Each wheel of a pool robot needs a bearing that runs in chlorinated, gritty water without grease, at 22 rpm in both directions and under up to 300 N of radial load. Taking the wheel hub's inboard face as datum, the bearing turns with the hub, whose bore is 30 mm across and 34 mm long with three keyways 3 mm wide and 1 mm deep, and runs on a fixed ASA stub of 24 mm diameter; bore and stub both narrow outward by 0.6° a side. The stub's shoulder, 29 mm across, stands 1.8 mm inboard of the datum and takes side thrust, while a disc closes the hub's outer end 0.3 mm beyond it; a year's output needs 80,000.

Acetal runs on ASA in plain water and hardly swells, so it needs no grease. The pressure is low: 300 N over 24 × 33 mm is 0.38 MPa, at 0.03 m/s.

The sleeve is moulded 0.08 mm larger than the hub's bore and pressed in. Three ribs in the keyways carry the friction torque even if the press fit relaxes. Inside, the bore is moulded to 24.3 mm and tapers with the stub, which keeps the play even along its whole length and gives the mould its draft. The play is 0.3 mm before the sleeve is pressed in; the press fit closes the bore by up to about 0.08 mm, so about 0.22 mm is left at the least.

A flange 36 mm across and 1.5 mm thick takes side thrust on the shoulder, with 0.3 mm left over. The sleeve is 33.4 mm long, so its outer end lies 0.6 mm inside the hub. The gate's mark is there and can't rub on the disc. A chamfer of 0.6 mm leads the bush onto the stub.

The model, in CadQuery:

```python
"""Wheel bush."""

import math
import cadquery as cq

FINE_DRAFT = 0.6
HUB_D = 36
HUB_L = 34
BUSH_D, BUSH_FLANGE, STUB_D, RUN = 30, 1.5, 24, 0.3  # RUN: play of moulded running fits
KEYS, KEY_W, KEY_H = 3, 3, 1  # ribs that key the bush to the hub
BUSH_L = HUB_L - 0.6
BORE_CHAMFER = 0.6


def tan(degrees):
    return math.tan(math.radians(degrees))


def keyed_round(d, gap=0):
    ribs = [
        cq.Location((0, 0, 0), (0, 0, 1), 90 + i * 360 / KEYS) * cq.Location((d / 2, 0, 0))
        for i in range(KEYS)
    ]
    return (
        cq.Sketch()
        .circle(d / 2 + gap)
        .push(ribs)
        .rect(2 * (KEY_H + gap), KEY_W + 2 * gap)
        .reset()
        .clean()
    )


bore_r = (STUB_D + RUN) / 2
bore = (
    cq.Workplane("XZ")
    .polyline([
        (0, -BUSH_FLANGE),
        (bore_r + BORE_CHAMFER, -BUSH_FLANGE),
        (bore_r - BORE_CHAMFER * tan(FINE_DRAFT), -BUSH_FLANGE + BORE_CHAMFER),
        (bore_r - (HUB_L + BUSH_FLANGE) * tan(FINE_DRAFT), HUB_L),
        (0, HUB_L),
    ])
    .close()
    .revolve(360, (0, 0, 0), (0, 1, 0))
)

bush = (
    cq.Workplane("XY")
    .placeSketch(keyed_round(BUSH_D, 0.04))
    .extrude(BUSH_L, taper=FINE_DRAFT)
    .union(cq.Workplane("XY").circle(HUB_D / 2).extrude(-BUSH_FLANGE))
    .cut(bore)
)

result = bush
```
